At its dock a robot charges through three level contacts on its tail: minus, pilot and plus. Design the contact; all three are the same.

- Current: 30 A at 29.2 V, for about two hours at a time.
- The dock's sprung contacts are 20 mm wide, at 14 mm pitch in height. They may land 40 mm to either side of the middle, and they wipe as the robot drives in.
- It lies in a groove of an insulating block, 10.4 mm high, 7 mm deep and 150 mm long, and must stand proud of it.
- Behind it, 45 mm either side of the middle, brass bushes bring the current through the block. An M4 screw comes through each bush and reaches 6 mm past the groove's floor.
- No screw head may show on the contact face.
- 300 a year, in a warehouse with damp floors.

Copper bar, 10 × 8, is sawn to 130 and tapped twice, so it needs no tooling.

The length covers the docking error: a 20 wide contact that lands 40 off reaches 50 from the middle, and the strip reaches 65. At 10 high it leaves 4 of air to the next strip at 14 pitch, and drops into its 10.4 groove.

The depth of 8 puts the face 1 proud of the block, so the dock's contacts touch the strip only. It also takes the 6 of M4 thread and keeps the screws' tips 2 behind the face. The screws pull the strip back onto its bushes, metal to metal, and no head lies in the contacts' way.

Beside a screw hole 6 × 8 = 48 mm² is left. Thirty amperes on that is about 0.6 A/mm², so the bar itself stays cool. Nickel plating keeps the wiped face from tarnishing in damp air.

The part in FreeCAD (millimetres):

```python
"""Charge strip."""

import FreeCAD as App
import Part
from FreeCAD import Vector

STRIP = (8, 130, 10)
STRIP_SCREW_Y = 45


def holes(shape, points, d):
    """Holes along X, right through, at (y, z) points."""
    tools = [
        Part.makeCylinder(d / 2, STRIP[0] + 2, Vector(-1, y, z), Vector(1, 0, 0))
        for y, z in points
    ]
    return shape.cut(tools)


strip = Part.makeBox(*STRIP, Vector(0, -STRIP[1] / 2, -STRIP[2] / 2))
strip = holes(strip, [(STRIP_SCREW_Y, 0), (-STRIP_SCREW_Y, 0)], 4)

result = strip
Part.show(result)
```
